In a belt tensioner, this part passes the spring's torque to the arm and, on the way, presses a friction lining outward on a fixed bore. The lining will be moulded onto your part.

Datum: pivot axis, z forward; angles anticlockwise from the spring's front end.

- Spring: 5 mm square wire, mean radius 17.7 mm. Its cut end is at 0° with its top at z = 8.9, and the coil falls 5.6 mm a turn going clockwise. It pushes anticlockwise with 20.6 N m.
- Arm: a flat block face, parallel to the 0° radius and 6 mm beyond it at z = -0.5, leaning 2° toward that radius going forward, from radius 21.8 mm outward. It pushes back with up to 29 N m. Its root at z = 13.5 is rounded by 1.5 mm.
- Bore: radius 27.6 mm at z = -0.5, widening 2° forward.

Free room: outside radius 13.5 mm, z = -1 to 13.5, round to -165°. At z = 13.5 the rounded root of the arm's pivot sleeve reaches radius 14.9 mm. Expect 120 °C and endless small reversals. Quantity: 200,000 a year.

The wire's end push and the coil's sideways push cancel as forces and leave a torque. The arm's push back is then unbalanced and drives the shoe outward. That is the pressure the lining needs, and it grows with the torque.

I make the shoe a C that reaches 155° back from the wire's end, which spreads the lining round the bore. It is die cast in A380 in a straight pull along the pivot, with 1 to 3° of draft. The spring's recess is the core. It leaves an outer wall of about 4.2 mm and a roof of 4 mm.

In the recess, a butt covers 4.6 mm of the wire's 5 mm end. A brace a quarter turn back takes the coil's sideways push, and two rests set its height. A 1.5 mm chamfer clears the rounded root of the arm's block, so the flat faces meet.

Four dovetails, 5 mm wide at the bottom and 1 mm deep, run along the pull and lock the lining on without another part.

The part in CadQuery (millimetres):

```python
"""Damping shoe."""

import math

import cadquery as cq

DRAFT = 3
FLOOR_Z = -39.5
BORE_DRAFT = 2
REST_SPAN = 12
LID_BACK = 13.5
BLOCK_ROOT = 1.5
WIRE = 5
COIL_R = 17.7
COIL_PITCH = 5.6
TURNS = 7.75
BUTT_H = 4.6
BRACE_SPAN = 30
SEAT_DRAFT = 1
SHOE_SPAN = 155
SHOE_END_T = 6
SHOE_RESTS = (45, 130)
SHOE_IN, SHOE_WALL_R, SHOE_OUT, SHOE_Z, SHOE_FILLET = 14.6, 21.5, 25.7, -0.5, 0.6
DOVETAILS, DOVETAIL_W, DOVETAIL_H = (-22, -61, -100, -139), 5, 1
COIL_OUT = COIL_R + WIRE / 2
COIL_TOP = FLOOR_Z + TURNS * COIL_PITCH + WIRE


def drafted_sector(inner, outer, first, last, start, end, angle=DRAFT, level=None):
    """The sector drawn from z = start to z = end; it narrows on the way, and has its own size at level, or else at start."""
    level = start if level is None else level
    slope = math.copysign(math.tan(math.radians(angle)), end - start)
    a, b = (start - level) * slope, (end - level) * slope
    spare = 10  # degrees of ring past each end, trimmed off by the sloping end walls
    body = (
        cq.Workplane("XZ")
        .polyline([(inner + a, start), (outer - a, start), (outer - b, end), (inner + b, end)])
        .close()
        .revolve(last - first + 2 * spare, (0, 0, 0), (0, 1, 0))
        .rotate((0, 0, 0), (0, 0, 1), first - spare)
    )
    for turn, side in ((first, 1), (last, -1)):
        trim = (
            cq.Workplane("YZ")
            .polyline([(side * a, start), (side * b, end), (-9 * side, end), (-9 * side, start)])
            .close()
            .extrude(outer + 5)
            .rotate((0, 0, 0), (0, 0, 1), turn)
        )
        body = body.cut(trim)
    return body


def rise(angle):
    """Of the spring's wire, over so many degrees."""
    return COIL_PITCH * angle / 360


def shoe_body():
    """The spring's front end lies on +x."""
    height = LID_BACK - SHOE_Z
    inset = height * math.tan(math.radians(BORE_DRAFT))
    body = drafted_sector(SHOE_IN, SHOE_OUT, -SHOE_SPAN, 35, SHOE_Z, LID_BACK, BORE_DRAFT)
    front = (
        cq.Workplane("YZ")
        .polyline([(SHOE_END_T, SHOE_Z), (SHOE_END_T - inset, LID_BACK), (SHOE_OUT, LID_BACK), (SHOE_OUT, SHOE_Z)])
        .close()
        .extrude(SHOE_OUT + 5)
    )
    body = body.cut(front)

    # the dovetails widen towards the top
    w, x = DOVETAIL_W / 2, SHOE_OUT - DOVETAIL_H
    dovetail = (
        cq.Workplane("XY", origin=(0, 0, LID_BACK))
        .polyline([(x, -w), (x + 2, 1.1 - w), (x + 2, w - 1.1), (x, w)])
        .close()
        .offset2D(inset, "intersection")
        .extrude(-height, taper=BORE_DRAFT)
    )
    for angle in DOVETAILS:
        body = body.cut(dovetail.rotate((0, 0, 0), (0, 0, 1), angle))
    return body


def shoe_recess():
    """Room for the spring's last coils. It leaves a butt for the wire's end, a brace a quarter turn back, and two rests."""
    roof = COIL_TOP + SHOE_FILLET
    recess = drafted_sector(SHOE_IN - 3, SHOE_WALL_R, -SHOE_SPAN - 10, 40, SHOE_Z, roof, BORE_DRAFT)
    recess = recess.cut(
        drafted_sector(SHOE_IN - 5, SHOE_OUT, 0, 50, LID_BACK, COIL_TOP - BUTT_H, SEAT_DRAFT, COIL_TOP)
    )
    corner = recess.edges(cq.selectors.NearestToPointSelector((SHOE_WALL_R, 0, COIL_TOP - 2)))
    recess = recess.faces(">Z").edges().add(corner).fillet(SHOE_FILLET)
    recess = recess.cut(
        drafted_sector(
            COIL_OUT,
            SHOE_OUT,
            -90 - BRACE_SPAN / 2,
            -90 + BRACE_SPAN / 2,
            LID_BACK,
            COIL_TOP - rise(90) - BUTT_H,
            SEAT_DRAFT,
            COIL_TOP - rise(90),
        )
    )
    for angle in SHOE_RESTS:
        recess = recess.cut(
            drafted_sector(
                SHOE_IN - 5, SHOE_OUT, -angle - REST_SPAN, -angle, LID_BACK, COIL_TOP - rise(angle) + 0.02
            )
        )
    return recess


shoe = shoe_body().cut(shoe_recess())
shoe = shoe.edges(
    cq.selectors.NearestToPointSelector((COIL_R, SHOE_END_T, LID_BACK))
).chamfer(BLOCK_ROOT)  # clears the root of the arm's block

result = shoe
```
